A robot's forearm joins the roll joint to the wrist, 512 mm apart face to face, with a 35 mm shaft spinning along its axis. At the root face (z = 0) stands a flange with a 108 mm pilot, 5 mm long, and ten M8 threads, 20 deep, on a 128 mm circle, two of them level with the axis. The wrist at z = 512 has twelve M6 threads, 15 deep, on a 74 mm circle, two 5 mm dowels 39 mm above and below the axis, each midway between two threads, and a stepped spigot: 63.6 mm for 4 mm, then 56 mm for 7. The wrist's screws can't be reached from outside. Static bending is 660 N m at the root and 280 at the wrist; roll peaks at 570 N m. Users clip hoses to it by two M6 screws on top. It works among dust and oil mist, and 600 are made a year.

Weight here loads every joint behind it, so the forearm is a thin tube of A356, sand-cast round a core and milled at both ends. It tapers from 154 mm at the root to about 105 mm and then 97 mm at the wrist, with walls of roughly 6 to 9 mm along the slim part. Where the taper ends it sees about 490 N m, which is 8.5 MPa of bending at rest.

The root's M8 screws come from the front. Ten flutes open the taper for them, each with a milled seat 73 mm from the face, so heads and washers lie flat.

The wrist is held from inside. Long M6 tie rods run through the hollow and take their nuts on a 24 mm inner flange, 20 mm in from the root, where a spanner reaches. The wrist end has a 16 mm flange. Tightened to 12 kN each, the twelve rods press the tube with 144 kN: about 55 MPa where the taper ends and nearly 80 at the wrist, far more than the bending. So the casting must be heat-treated to T6, which yields at about 165 MPa. One dowel hole is round and the other a slot, so the pair clocks the wrist without forcing it. Two bosses on top take the hose clips.

The model, in build123d:

```python
"""Forearm. Its axis lies along X, with +Z up: the root face (the brief's z = 0) is at x = -348, and the wrist face (z = 512) at x = -860."""

import math
from functools import cache
from typing import NamedTuple
from build123d import *

STOCK = 3  # on cast faces that are machined
LEAD = 0.5  # lead-in chamfer
SLOT_PLAY = 0.5  # each way along a dowel's slot
MILLED = 0.05  # on a seat of over 100, which is beyond the boring head and is milled
PITCH = {3: 0.5, 4: 0.7, 5: 0.8, 6: 1, 8: 1.25, 10: 1.5, 12: 1.75, 16: 2, 20: 2.5}
CLEAR = {3: 3.4, 4: 4.5, 5: 5.5, 6: 6.6, 8: 9, 10: 11, 12: 13.5, 20: 22}
SIDES = {"+X": (1, 0, 0), "-X": (-1, 0, 0), "+Y": (0, 1, 0), "-Y": (0, -1, 0), "+Z": (0, 0, 1), "-Z": (0, 0, -1)}
CENTRE = ((0, 0),)


def polar(radius, angle, at=(0, 0)):
    return at[0] + radius * math.cos(math.radians(angle)), at[1] + radius * math.sin(math.radians(angle))


def circle_of(count, diameter, start=0, at=(0, 0)):
    return [polar(diameter / 2, start + 360 * k / count, at) for k in range(count)]


def rect(u0, u1, v0, v1, radius):
    return [(u0, v0, radius), (u1, v0, radius), (u1, v1, radius), (u0, v1, radius)]


def square(side, radius, at=(0, 0)):
    return rect(at[0] - side / 2, at[0] + side / 2, at[1] - side / 2, at[1] + side / 2, radius)


def mirrored(half):
    return [*half, *((u, -v, *rest) for u, v, *rest in reversed(half) if v)]


def bends(corners):
    """Each corner with its radius, the ways to its two neighbours, and half its angle."""
    spots = [Vector(u, v) for u, v, _ in corners]
    for k, here in enumerate(spots):
        a, b = (spots[k - 1] - here).normalized(), (spots[(k + 1) % len(spots)] - here).normalized()
        yield here, corners[k][2], a, b, math.acos(a.dot(b)) / 2


class Cut(NamedTuple):
    """A machined feature, reached from one side. level: the finished face, or the mouth of a hole."""
    kind: str
    side: str
    level: float
    at: tuple
    d: float = 0
    depth: float = 0
    cored: float = 0
    pitch: float = 0


def faced(side, level, corners, depth=STOCK, cutter=0):
    """cutter: the size of a face or side mill that runs round inside the outline, where an end mill's holder has no room."""
    return Cut("face", side, level, corners, cutter, depth)


def bored(side, level, d, depth, cored=0, at=CENTRE):
    return Cut("bore", side, level, at, d, depth, cored)


def seat(side, level, d, depth, cored=0, at=CENTRE):
    """An H7 bore with a lead-in."""
    return Cut("seat", side, level, at, d, depth, cored)


def drilled(side, level, d, depth, at):
    return Cut("drill", side, level, at, d, depth)


def reamed(side, level, d, depth, at):
    return Cut("ream", side, level, at, d, depth)


def slotted(side, level, d, depth, at, toward=(0, 0)):
    """A dowel's slot, H7 across. It points toward the pilot or dowel that locates the piece, and only clocks it."""
    angle = math.degrees(math.atan2(toward[1] - at[1], toward[0] - at[0]))
    return Cut("slot", side, level, circle_of(2, 2 * SLOT_PLAY, angle, at), d, depth)


def slot_outline(ends, d):
    a, b = (Vector(*end) for end in ends)
    along = (b - a).normalized() * (d / 2)
    across = along.rotate(Axis.Z, 90)
    return [(p.X, p.Y, d / 2) for p in (a - along - across, b + along - across, b + along + across, a - along + across)]


def tapped(side, level, d, depth, at, pitch=0):
    return Cut("tap", side, level, at, d, depth, pitch=pitch or PITCH[d])


FOREARM_ROOT, FLUTE_START, FOREARM_END = -348, -421, -860
FOREARM_SHAPE = [(77, FOREARM_ROOT + STOCK, 0), (76, FLUTE_START, 2), (72, FLUTE_START - 2, 0), (69, -460, 200), (52.5, -572, 150), (51, -740, 0), (48.5, FOREARM_END - STOCK, 0)]
FOREARM_BOLTS = circle_of(10, 128)
FLUTE_FLOOR, FLUTE_SEAT = 54.5, rect(FLUTE_START - 10.5, FLUTE_START, -12.5, 12.5, 4)  # each flute's end is milled flat for a washer
FOREARM_PILOT = 108
FOREARM_BOSSES = [(-722, 0), (-841, 0)]
WRIST_BOLTS, WRIST_FLANGE_T = circle_of(12, 74, 15), 16
TIE_SEAT = -368
TIE_FLANGE_T = 24
WRIST_DOWELS = mirrored([(0, -39)])


def point(side, level, u=0, v=0):
    return Vector({"X": (level, u, v), "Y": (u, level, v), "Z": (u, v, level)}[side[-1]])


def plane(side, level, at=(0, 0), turn=0):
    """The plane that looks to that side, its x turned from u toward v."""
    return Plane(point(side, level, *at), point(side, 0, *polar(1, turn)), SIDES[side])


def rounded_face(corners, lay):
    """A face with rounded corners; lay takes (u, v) into space."""
    arcs = []
    for here, radius, a, b, half in bends(corners):
        run = radius / math.tan(half)
        spots = [here + a * run, here + (a + b).normalized() * (radius / math.sin(half) - radius), here + b * run] if radius else [here]
        arcs.append([lay(p.X, p.Y) for p in spots])
    edges = []
    for before, arc in zip([arcs[-1], *arcs], arcs):
        if (arc[0] - before[-1]).length > 1e-6:
            edges.append(Edge.make_line(before[-1], arc[0]))
        if len(arc) > 1:
            edges.append(Edge.make_three_point_arc(*arc))
    return Face(Wire(edges))


def outline(axis, level, corners):
    return rounded_face(corners, lambda u, v: point(axis, level, u, v))


def merge(lump, blend, mode):
    """Joins a body to the part that is being built, with a fillet where they meet."""
    add(lump, mode=mode)
    if blend:
        fillet(edges(Select.NEW), blend)


def barrel(axis, shape, at=CENTRE, mode=Mode.ADD, blend=0):
    """Revolves a line of (radius, level, fillet) about each centre."""
    half = [(0, shape[0][1], 0), *shape, (0, shape[-1][1], 0)]
    merge([Solid.revolve(rounded_face(half, lambda r, level: point(axis, level, *polar(r, 268, centre))), 360, Axis(point(axis, 0, *centre), point(axis, 1))) for centre in at], blend, mode)


def boss(axis, start, end, d, at=CENTRE, draft=0, edge=0, blend=0, mode=Mode.ADD):
    barrel(axis, [(d / 2 + abs(end - start) * math.tan(math.radians(draft)), start, 0), (d / 2, end, edge)], at, mode, blend)


def tap_drill(cut):
    """Diameter and full depth of the hole under a thread or a reamer."""
    if cut.kind == "ream":
        return cut.d - 0.2, cut.depth + 0.5
    return round(cut.d - cut.pitch + 0.01, 1), cut.depth + 2 * cut.pitch


def machine(cuts):
    """Takes the machined features off the part that is being built."""
    tools = []
    for cut in cuts:
        way, r = Vector(SIDES[cut.side]), cut.d / 2
        if cut.kind == "face":
            tools.append(Solid.extrude(outline(cut.side, cut.level, cut.at), way * (cut.depth + 0.2)))
            continue
        if cut.kind == "slot":
            tools.append(Solid.extrude(outline(cut.side, cut.level, slot_outline(cut.at, cut.d)), way * -cut.depth))
            continue
        half = [(r, 0), (r, -cut.depth), (0, -cut.depth - (0.364 * r if cut.kind == "drill" else 0))]
        if cut.kind == "seat":
            half = [(r + LEAD, 0), (r, -LEAD), *half[1:]]
        if cut.kind in ("tap", "ream"):
            d, deep = tap_drill(cut)
            half = [*half[:2], (d / 2, -cut.depth), (d / 2, -deep), (0, -deep - 0.182 * d)]
        if cut.kind == "spigot":
            half = [(r - LEAD, 0), (r, -LEAD), *half[1:]]
        half = [*half[:-1], (cut.cored / 2, -cut.depth), (cut.cored / 2, 0)] if cut.kind in ("spigot", "ring") else [(0, 0), *half]
        tool = Solid.revolve(Face(Wire.make_polygon([(u, 0, v) for u, v in half])), 360, Axis.Z)
        tools += [plane(cut.side, cut.level, centre, 33) * tool for centre in cut.at]
    if tools:
        add(tools, mode=Mode.SUBTRACT)


FOREARM_CORE = [
    (45, FOREARM_ROOT + 40, 0), (45, TIE_SEAT + STOCK, 0), (27, TIE_SEAT + STOCK, 0), (27, TIE_SEAT - TIE_FLANGE_T, 2), (44, TIE_SEAT - TIE_FLANGE_T, 3),
    (44, -560, 0), (42.5, FOREARM_END + WRIST_FLANGE_T, 2), (25, FOREARM_END + WRIST_FLANGE_T, 0), (25, FOREARM_END - 40, 0),
]


@cache
def forearm_casting():
    flute = Solid.extrude(outline("X", FLUTE_START - STOCK, mirrored([(FLUTE_FLOOR, -8.5, 8), (90, -12, 0)])), (-170, 0, 0))
    with BuildPart() as arm:
        barrel("X", FOREARM_SHAPE)
        add([flute.rotate(Axis.X, math.degrees(math.atan2(v, u))) for u, v in FOREARM_BOLTS], mode=Mode.SUBTRACT)
        boss("Z", 44, 60, 24, FOREARM_BOSSES, draft=6, edge=3, blend=6)
        barrel("X", FOREARM_CORE, mode=Mode.SUBTRACT)
    return arm.part


FOREARM_CUTS = [
    faced("+X", FOREARM_ROOT, square(290, 40)),
    seat("+X", FOREARM_ROOT, FOREARM_PILOT + MILLED, 6, 90),
    bored("+X", FOREARM_ROOT - 6, 96, FOREARM_ROOT - 6 - TIE_SEAT, 54),
    drilled("+X", TIE_SEAT, CLEAR[6], TIE_FLANGE_T + 1, WRIST_BOLTS),
    drilled("+X", FOREARM_ROOT, CLEAR[8], 74, FOREARM_BOLTS),
    faced("-X", FOREARM_END, square(230, 40)),
    bored("-X", FOREARM_END, 64, 4, 50),
    seat("-X", FOREARM_END + 4, 56, WRIST_FLANGE_T - 3, 50),
    drilled("-X", FOREARM_END, CLEAR[6], WRIST_FLANGE_T + 1, WRIST_BOLTS),
    reamed("-X", FOREARM_END, 5, 8.5, WRIST_DOWELS[1:]),
    slotted("-X", FOREARM_END, 5, 9, *WRIST_DOWELS),
    tapped("+Z", 60, 6, 9, FOREARM_BOSSES),
]
FLUTE_CUTS = [faced(side, (FLUTE_FLOOR + 0.5) * sum(SIDES[side]), FLUTE_SEAT, 22) for side in ("+Y", "-Y")]
FLUTE_TURNS = range(0, 180, 360 // len(FOREARM_BOLTS))

with BuildPart() as arm:
    add(forearm_casting())
    machine(FOREARM_CUTS)
    with Locations(*(Rot(angle, 0, 0) for angle in FLUTE_TURNS)):
        machine(FLUTE_CUTS)

result = arm.part
```
